Each damper of an off-road model car carries two coil springs in line, a short one above a long one, and they need a loose piece between them that keeps both centred. The damper's body is 23.2 mm outside, hard anodised, with a 24 mm land higher up where the piece should come to a stop. Both springs are 31 mm outside, of 2.1 mm wire on the front dampers and 2.3 mm on the rear ones. They press on each other with up to about 120 N, and the piece slides with them, by up to 15 mm at a hard bump, unoiled and in dust. Four per car, so 2,400 a year.

The piece slides dry on hard anodising, so I choose acetal, which needs no oil and doesn't wear the coating. It is a plain ring, turned from bar in one go.

The bore is 23.4 mm: 0.2 mm of play on the body, yet too small for the 24 mm land, which stops it without any added feature. A flange of 32 mm covers both springs. They have the same diameter, so the load passes straight through the flange and 2 mm is thick enough.

On each side a 2 mm high spigot centres a spring. The thicker wire leaves 26.4 mm inside, so the spigots are 26 mm and one divider fits front and rear. Both ends are alike, and it can't be fitted upside down.

The model, in build123d:

```python
"""Spring divider."""

import math
from build123d import *

LEAD_IN = 0.3


def rounded_path(points, radii, closed):
    """The straights and arcs through these corners."""
    edges, spans = [], []
    for k, (p, r) in enumerate(zip(points, radii)):
        if not r or not closed and k in (0, len(points) - 1):
            spans.append((p, None, p))
            continue
        a, b = (points[k - 1] - p).normalized(), (points[(k + 1) % len(points)] - p).normalized()
        half = math.radians(a.get_angle(b)) / 2
        spans.append((p + a * (r / math.tan(half)), p + (a + b).normalized() * (r / math.sin(half) - r), p + b * (r / math.tan(half))))
    for k, (start, middle, end) in enumerate(spans):
        if middle is not None:
            edges.append(Edge.make_three_point_arc(start, middle, end))
        following = spans[(k + 1) % len(spans)][0]
        if (closed or k < len(spans) - 1) and (following - end).length > 1e-6:
            edges.append(Edge.make_line(end, following))
    return Wire(edges)


def outline(corners, radius=0):
    """A sketch through corners (a, b) or (a, b, radius)."""
    return Face(rounded_path([Vector(*c[:2]) for c in corners], [c[2] if len(c) > 2 else radius for c in corners], True))


def spun(profile, place=Location(), mode=Mode.ADD):
    """Revolves a profile (radius, z) about the place's z axis."""
    return revolve(place * (Plane.XZ.location * outline(profile)), Axis.Z.located(place), mode=mode)


def edged(profile, size=LEAD_IN):
    """A turned profile with a lead-in chamfer on each square outside corner."""
    points = [Vector(*c[:2]) for c in profile]
    sense, corners = sum(p.cross(q).Z for p, q in zip(points, points[1:] + points[:1])), []
    for k, p in enumerate(points):
        a, b = p - points[k - 1], points[(k + 1) % len(points)] - p
        if p.X and len(profile[k]) == 2 and abs(a.dot(b)) < 1e-6 and a.cross(b).Z * sense > 0 and min(a.length, b.length) > 3 * size:
            corners += [tuple(p - a.normalized() * size)[:2], tuple(p + b.normalized() * size)[:2]]
        else:
            corners.append(profile[k])
    return corners


def stepped(start, *steps, bore=0):
    """A turned profile from z = start through steps (diameter, z at its end)."""
    corners = [(bore / 2, start)]
    for d, end in steps:
        corners += [(d / 2, start), (d / 2, end)]
        start = end
    return corners + [(bore / 2, start)]


DIVIDER_T = 2
DIVIDER = edged(stepped(-2, (26, 0), (32, DIVIDER_T), (26, DIVIDER_T + 2), bore=23.4))
profile = DIVIDER

with BuildPart() as piece:
    spun(profile)

result = piece.part
```
